- Carries the left side of a bucket seat on two cross beams of an aircraft's floor. A second bracket carries the right side.
- Datum: the front beam's centre line, at the height of the nuts on the beams' tops; positions run aft.
- Seat: its flat left side is upright and has two M8 threads, at −70 mm (36 mm high) and 325 mm (43 mm high).
- Beams: M6 nuts at 0 and 493 mm, 24 mm to the left of the seat's side. Their heads are 10 mm wide and stand 0.6 mm above the beams. The beams are welded in, so the nuts' places vary by some tenths.
- An electronics box begins at 513 mm.
- Load: 150 kg and a 5.5 kg seat at 2.5 g, half on each side, 1.9 kN. The belts are anchored elsewhere.
- Ten a year.

The seat's threads face sideways and the beams' nuts face up, so an angle joins them: an upright web against the seat, and a 38 mm foot turned outward, where a key reaches the screws from above. I laser-cut it from 3.04 mm 5052 and fold it once, with an inside radius of 4.6 mm that this alloy takes without cracking.

It runs 613 mm, from 105 mm ahead of the front beam's centre line to 508 mm, which leaves 5 mm to the electronics box.

The web follows the load. It is 60 mm high at the front bolt and 70 mm at the rear one, and falls to 35 mm at the aft end. Over the front beam, the front bolt's 0.95 kN acts 70 mm ahead of the support. That gives about 30 MPa, and the rear bolt's load between the beams gives about as much, far below yield.

The foot's holes are 7.4 mm for M6, to suit two welded beams.

The foot is fitted on two loose shims of 0.6 mm aluminium, one on each beam, which fill the gap beside the nuts' heads. They are as wide as the foot, 50 mm long at the front and 30 mm at the rear, and each has a 12 mm hole round the nut's head, midway along it. Without them the foot stands on the heads alone, and the front one carries 1.4 kN, 17.5 mm outside the web's middle. Spread over 45 mm of the foot, that gives about 180 MPa if the seat holds the web upright, and twice that if the web can tilt; 5052-H32 yields at about 190 MPa, so at 2.5 g the foot can stay bent. On the shims, the beam carries the load where the foot's flat begins, 6 mm outside the web's middle. That gives about 60 MPa, or 120 MPa if the web can tilt. The program draws the bracket alone, without the shims.

CAD program (build123d, mm):

```python
"""Seat bracket left.

x runs aft, and the front beam's centre line lies at x = -255. The foot stands at z = 0, on the nuts and on 0.6 mm shims round them, and the seat's side is at y = 0.
BEAM_Z and the heights in SEAT_BOLTS are counted from the ground.
"""

from build123d import *

TAB_T = 3.04
M8_HOLE = 9
M6_WIDE_HOLE = 7.4  # where the mating holes lie in different pieces of the welded frame
BEAM_Z = 470
BEAM_H = 38.1
SEAT_BOLTS = [(-325, 545), (70, 552)]
SEAT_FOOT_W, SEAT_FOOT_X, SEAT_SCREW_X, SEAT_SCREW_OUT = 38, (-360, 253), (-255, 238), 24
SEAT_WEB = [(-360, 60), (-290, 60), (-200, 50), (20, 70), (120, 70), (253, 35)]  # the brackets' upper edge
RIVET_NUT_HEAD = 0.6
BEAM_TOP = BEAM_Z + BEAM_H + RIVET_NUT_HEAD


def folded(corners, thickness, radius):
    """The section of a bent sheet, from the corners of its middle line; radius is the inside one."""
    with BuildSketch() as section:
        with BuildLine():
            FilletPolyline(corners, radius=radius + thickness / 2)
        trace(line_width=thickness)
    return section.sketch


hand = -1

with BuildPart() as bracket:
    with BuildSketch(Plane.YZ.offset(SEAT_FOOT_X[0])):
        add(folded([(hand * SEAT_FOOT_W, TAB_T / 2), (hand * TAB_T / 2, TAB_T / 2), (hand * TAB_T / 2, 200)], TAB_T, TAB_T * 1.5))
    extrude(amount=SEAT_FOOT_X[1] - SEAT_FOOT_X[0])
    with BuildSketch(Plane.XZ):
        Polygon(*SEAT_WEB, (SEAT_FOOT_X[1], -1), (SEAT_FOOT_X[0], -1), align=None)
        with Locations(*[(x, z - BEAM_TOP) for x, z in SEAT_BOLTS]):
            Circle(M8_HOLE / 2, mode=Mode.SUBTRACT)
    extrude(amount=2 * SEAT_FOOT_W, both=True, mode=Mode.INTERSECT)
    with Locations(*[(x, hand * SEAT_SCREW_OUT, TAB_T) for x in SEAT_SCREW_X]):
        Hole(M6_WIDE_HOLE / 2, TAB_T)

result = bracket.part
```
